The last wheel of a servo turns the output shaft, and must also stop it mechanically 90 degrees each way from centre. Datum: the underside of its teeth, on the shaft's axis.

- Driver: hardened, 10 teeth, module 0.3, 20 degrees, shift +0.4, at 5.55 mm centres, between heights -0.3 and 3.0 mm. Reduction 2.7:1.
- Torque 0.45 N m at stall, also against a stop.
- Shaft: brass, 3.825 mm (h6) from 0 to 3.2 mm, with a flat 1.45 mm from the axis. Below 0 it is 2.8 mm thick. The wheel must also resist a horn being pulled off.
- A ball bearing starts at 3.2 mm. Only its inner ring, 5 mm across, may be touched.
- Fixed plastic stop faces lie 0.7 mm beyond the axis, on the side opposite the flat. They start 2.0 mm out sideways and span heights -0.1 to -3.1 mm, in a groove of 3.5 mm radius.
- Case wall 4.3 mm from the axis.
- 60,000 a year.

Teeth, hub and stop are one piece, so nothing can slip between them. At stall the teeth carry 0.45 N m / 4.05 mm = 111 N, which calls for a 3 mm face and case-hardened 16MnCr5. The wheel is turned with a collar, milled, broached and hobbed before hardening.

There are 27 teeth, shifted by -0.4, at 8.4 mm over the tips.

The stop is a lug on the side of the flat, 1.4 mm wide and 3 mm deep, reaching out to 3.4 mm. Its half-width of 0.7 mm meets the stop faces after exactly 90 degrees. They push with about 169 N, 1.55 mm below the wheel, which bends the lug's root to about 480 MPa. That is a load for steel.

The hole is 3.8 mm H7, so it is 0.005 to 0.025 mm tight on the shaft and holds against a pull. The flat takes the torque. A 5 mm hub, 0.2 mm high, touches only the bearing's inner ring.

CAD program (CadQuery, mm):

```python
"""Output wheel. Its hub clamps the upper bearing's inner ring, and the lug under it is the end stop"""

import math
import cadquery as cq

HEIGHT = 34
ROOF = 1
MODULE = 0.3
PRESSURE, SHIFT = 20, 0.4  # pinions are shifted out and wheels in
WHEEL_BACKLASH = 0.02
OUTPUT_Z = 27
OUTPUT_D = 8.4
DECK_TOP = 21.7
WHEEL_WIDE, WHEEL_4_WIDE, OUTPUT_WIDE, WHEEL_GAP = 1, 2, 3, 0.2
OUTPUT_PLAY = 0.1
PAD_HIGH = 0.2
GEAR_1_Z = DECK_TOP + PAD_HIGH
GEAR_4_Z = GEAR_1_Z + 3 * (WHEEL_WIDE + WHEEL_GAP)
OUTPUT_WHEEL_Z = GEAR_4_Z + WHEEL_4_WIDE + WHEEL_GAP + OUTPUT_PLAY
UPPER_WIDE = 2
UPPER_RACE = 5
UPPER_BEARING_Z = HEIGHT - ROOF - UPPER_WIDE
SEAT_D = 3.8
SEAT_FLAT = 1.45
STOP_R, STOP_ROOT, STOP_WIDE, STOP_HIGH = 3.4, 1.7, 1.4, 3  # the output wheel's lug


def polar(radius, angle):
    return radius * math.cos(angle), radius * math.sin(angle)


def gear_outline(teeth, shift, tip_d, thin):
    """Involute teeth, the first on +x."""
    pressure, pitch_r = math.radians(PRESSURE), MODULE * teeth / 2
    base_r, tip_r = pitch_r * math.cos(pressure), tip_d / 2
    root_r = pitch_r - MODULE * (1.25 - shift)
    thickness = MODULE * (math.pi / 2 + 2 * shift * math.tan(pressure)) - thin

    def half(radius):
        roll = math.acos(base_r / radius)
        return thickness / (2 * pitch_r) + math.tan(pressure) - pressure - math.tan(roll) + roll

    step = 2 * math.pi / teeth
    radii = [base_r + (tip_r - base_r) * (k / 4) ** 1.5 for k in range(5)]
    root_half = half(base_r)
    outline = cq.Workplane("XY").moveTo(*polar(root_r, -root_half))
    for k in range(teeth):
        turn = k * step
        rise = [polar(r, turn - half(r)) for r in radii]
        fall = [polar(r, turn + half(r)) for r in reversed(radii)]
        outline = (
            outline.lineTo(*rise[0])
            .threePointArc(rise[1], rise[2])
            .threePointArc(rise[3], rise[4])
            .threePointArc(polar(tip_r, turn), fall[0])
            .threePointArc(fall[1], fall[2])
            .threePointArc(fall[3], fall[4])
            .lineTo(*polar(root_r, turn + root_half))
            .threePointArc(polar(root_r, turn + step / 2), polar(root_r, turn + step - root_half))
        )
    return outline.close()


def flatted_outline(diameter, flat):
    """A round with one flat, on its -x side."""
    y = math.sqrt((diameter / 2) ** 2 - flat**2)
    return cq.Workplane("XY").moveTo(-flat, -y).threePointArc((diameter / 2, 0), (-flat, y)).close()


top = UPPER_BEARING_Z - OUTPUT_WHEEL_Z
wheel = gear_outline(OUTPUT_Z, -SHIFT, OUTPUT_D, WHEEL_BACKLASH).extrude(OUTPUT_WIDE)
hub = cq.Workplane("XY").circle(UPPER_RACE / 2).extrude(top)

stop_x = math.sqrt(STOP_R**2 - (STOP_WIDE / 2) ** 2)
stop = (
    cq.Workplane("XY")
    .moveTo(-STOP_ROOT, STOP_WIDE / 2)
    .lineTo(-stop_x, STOP_WIDE / 2)
    .threePointArc((-STOP_R, 0), (-stop_x, -STOP_WIDE / 2))
    .lineTo(-STOP_ROOT, -STOP_WIDE / 2)
    .close()
    .extrude(-STOP_HIGH)
)

seat = flatted_outline(SEAT_D, SEAT_FLAT).extrude(top)

result = wheel.union(hub).union(stop).cut(seat)
```
